In a two-stage forklift mast the moving inner frame has two uprights, 300 a year, and this is one of them. Heights are from the axis of its lower roller stub. Two stubs with feet of 49.7 mm, at 0 and 285, are welded in and point outward; their rollers run in the fixed mast. On the inner side the carriage's rollers, 87.7 mm in diameter and 32 wide, roll between -25 and 1,775 and press with 19 kN fore or aft, while a plastic pad beside each roller slides on the upright and takes the side play. The crown plate is welded on at 1,825. With the mast down, the floor is 95 below the datum. The overhanging load bends each upright with up to 5.8 kN m, indoors.

The upright must be a beam and a roller track at once. Rolled mast channel in S355, 120 x 55 x 16 mm, does both: its 88 mm between the flanges takes the 87.7 mm rollers, and its web is the pads' track. It is sawn to 1,880 mm. Across a stub's hole the section modulus is about 91,000 mm³, so 5.8 kN m gives 64 MPa.

The channel's open side faces the carriage. It starts 55 mm below the lower stub, which keeps the axis of the lowest carriage roller 30 mm inside the end and the foot 40 mm above the floor.

The stubs sit in 50 mm holes in the middle of the web, where bending stress is lowest. Each hole is bevelled 8 mm deep from the back, so the weld is made outside. The stub's foot can end flush inside, and the pads slide over it without a step. The 0.3 mm of play in the hole lets a jig set the rollers.

The part in CadQuery (millimetres):

```python
"""Inner rail. z runs up from its foot, 55 below the lower stub's axis; INNER_Z and MAST_ROLLERS are heights over the floor with the inner frame raised by 50."""

import cadquery as cq

RAIL_D, RAIL_W, RAIL_T = 120, 55, 16
INNER_Z = (90, 1970)
STUB_SEAT, STUB_BEVEL = 50, 8  # the bevel round each stub is welded full and capped by a fillet of 3: a throat of 7, in which a rated pallet gives 30 MPa
MAST_ROLLERS = (145, 430)


def stub_seats(body, points, on):
    """Holes for roller stubs, bevelled for the weld on the side of the plane's normal."""
    return (
        body.copyWorkplane(cq.Workplane(on))
        .pushPoints(points)
        .cskHole(STUB_SEAT, STUB_SEAT + 2 * STUB_BEVEL, 90)
    )


def rail(length):
    """A rolled mast channel, its back on y = 0 and open toward +y."""
    inside = RAIL_D / 2 - RAIL_T
    half = [(RAIL_D / 2, 0), (RAIL_D / 2, RAIL_W), (inside, RAIL_W), (inside, RAIL_T)]
    mirrored = [(-x, y) for x, y in reversed(half)]
    return cq.Workplane("XY").polyline(half + mirrored).close().extrude(length)


def make_inner_rail():
    channel = rail(INNER_Z[1] - INNER_Z[0])
    return stub_seats(channel, [(0, z - INNER_Z[0]) for z in MAST_ROLLERS], "XZ")


result = make_inner_rail()
```
